Two air channels, each 2.5 mm wide, lie open in the outer face of a pneumatic cover, and this part shuts them against 10 bar, one at a time. With y from the unit's base, one runs from (25.5, 28.4) by (22.1, 22) to (-13.5, 22), the other from (-25.5, 28.4) by (-15.7, 10) to (13.5, 10). A rubber bead lies round each in a recess 6.1 mm wide and must be squeezed from 1.5 to 1.2 mm. M3 threads wait at (±12, 16) and (±6.5, 28.5). Cap screws with 7 mm heads at (±18, 30.5) have to come out while this part stays on, and nothing may stand more than 3.3 mm above the channels' face. This part lies in a pocket of the cover, 58.6 mm wide and from y = 6.2 to 35.3, whose sloping sides run 3.8 mm outside the channels' outer legs. The yearly need is 30,000.

A flat part with holes, at 30,000 a year, pays for a progressive die. I stamp it from 3 mm 5052-H32 strip and anodise it.

The outline follows the channels' outer legs at 3.5 mm, so it covers the recess, which reaches 3.05 mm from the centreline. That makes it 58 mm wide and 28.5 high, 0.3 mm clear of the pocket all round. Two notches, 7.8 mm wide and open at the top, let the 7 mm screw heads out.

The longer channel is 50 mm, and its air presses the bead against the recess's wall, so I count the recess's whole width. 10 bar then pushes with about 50 × 6.1 × 1 = 305 N, and 29 N more on the round ends: some 335 N, little for four M3 screws. Their heads are countersunk so that nothing stands proud. The countersink is about 1.7 mm deep and leaves 1.3 mm of plain hole below it.

CAD program (CadQuery, mm):

```python
"""Channel plate. The countersunk face is up. Two notches let the cover screws out while the plate stays on."""

import math
import cadquery as cq

HEIGHT = 37
SIDES = (1, -1)
COVER_SCREWS = [(side * x, y) for x, y in ((24.5, 5.2), (18, 30.5)) for side in SIDES]
PORT_X = 25.5
PORT_Y = 28.4
CROSS_YS = (22, 10)
CROSS_SLOPE = 62
PLATE_T = 3
PLATE_R = 3.5
PLATE_ROOM = 0.3
PLATE_TOP_Y = 31.5
PLATE_CORNER = 1.5
PLATE_M = 3
PLATE_SCREWS = [(side * x, y) for x, y in ((12, 16), (6.5, 28.5)) for side in SIDES]
CLEARANCE = {3: 3.4, 4: 4.5}
CAP_SEAT_D = 7.5
SUNK_D = 2.24 * PLATE_M


def slope_x(y):
    """Where the sloping leg of a crossover channel lies at height y."""
    return PORT_X + (y - PORT_Y) / math.tan(math.radians(CROSS_SLOPE))


right = [(slope_x(min(CROSS_YS)), min(CROSS_YS)), (PORT_X, PORT_Y), (PORT_X, PLATE_TOP_Y)]
plate = (
    cq.Workplane("XY")
    .polyline(right + [(-x, y) for x, y in reversed(right)])
    .close()
    .offset2D(PLATE_R)
    .extrude(PLATE_T)
)

# Notches, open at the top edge
notch_d = CAP_SEAT_D + PLATE_ROOM
notches = (
    cq.Workplane("XY")
    .pushPoints([(x, (y + HEIGHT) / 2) for x, y in COVER_SCREWS[2:]])
    .slot2D(HEIGHT - COVER_SCREWS[2][1] + notch_d, notch_d, 90)
    .extrude(PLATE_T)
)
top_y = PLATE_TOP_Y + PLATE_R
plate = (
    plate.cut(notches)
    .edges("|Z")
    .edges(cq.selectors.BoxSelector((1 - PORT_X, top_y - 0.1, 0), (PORT_X - 1, top_y + 0.1, PLATE_T)))
    .fillet(PLATE_CORNER)
)

plate = (
    plate.faces(">Z")
    .workplane(origin=(0, 0, PLATE_T))
    .pushPoints(PLATE_SCREWS)
    .cskHole(CLEARANCE[PLATE_M], SUNK_D, 90)
)

result = plate
```
